A track frame swings on a tube that surrounds a hydraulic wheel motor. This part ties the tube to the motor's mounting.

- Datum: the motor's axis and the outer face of its flange, which measures 156 × 108 mm.
- The motor's four M12 screws stand on a 124 × 76 mm pattern, the 124 lengthwise. Their heads are 18 mm across and 12 mm high, and clamp this part as well.
- Tube: 108 mm outside, coaxial with the motor, starting at the flange's face.
- Load: 10.6 kN lengthwise, acting 209 mm out from the face when a stone jams in the track.
- A swinging plate passes 29 mm out from the face, over the screw heads.
- Mud and water.
- Yearly need: 300.

The load tries to tear the tube off sideways: 10.6 kN × 209 mm = 2.2 kN m. Over screws 124 mm apart that is 17.9 kN for each pair, or 8.9 kN a screw.

Each screw sits 73 mm from the axis and the tube's wall 54 mm, so the plate bends over a 19 mm lever. Taking some 45 mm of its width as working, 12 mm thickness gives about 155 MPa. At 8 mm it would be near 350, the yield point of S355. With the 12 mm heads the stack is 24 mm high and stays 5 mm below the swinging plate.

The outline is 160 × 132 mm with R24 corners. That leaves 12 mm of rim above and below the 108.3 mm bore, and nearly 10 mm between screw heads and tube for the weld. The screw holes are 13.5 mm.

It is flat, so laser cutting makes it complete.

The part in CadQuery (millimetres):

```python
"""Trunnion flange."""

import cadquery as cq

ARM = 12
CLEAR = {3: 3.4, 4: 4.5, 5: 5.5, 6: 6.6, 8: 9, 10: 11, 12: 13.5, 16: 17.5}  # clearance holes
MOTOR_FLANGE = (156, 108, 14)
MOTOR_BOLTS = (124, 76)
TRUNNION_D = 108


def make_trunnion_flange():
    return (
        cq.Workplane("XY")
        .rect(MOTOR_FLANGE[0] + 4, MOTOR_FLANGE[1] + 24)
        .extrude(ARM)
        .edges("|Z")
        .fillet(24)
        .cut(cq.Workplane("XY").circle((TRUNNION_D + 0.3) / 2).extrude(ARM))
        .cut(
            cq.Workplane("XY")
            .rarray(*MOTOR_BOLTS, 2, 2)
            .circle(CLEAR[12] / 2)
            .extrude(ARM)
        )
    )


result = make_trunnion_flange()
```
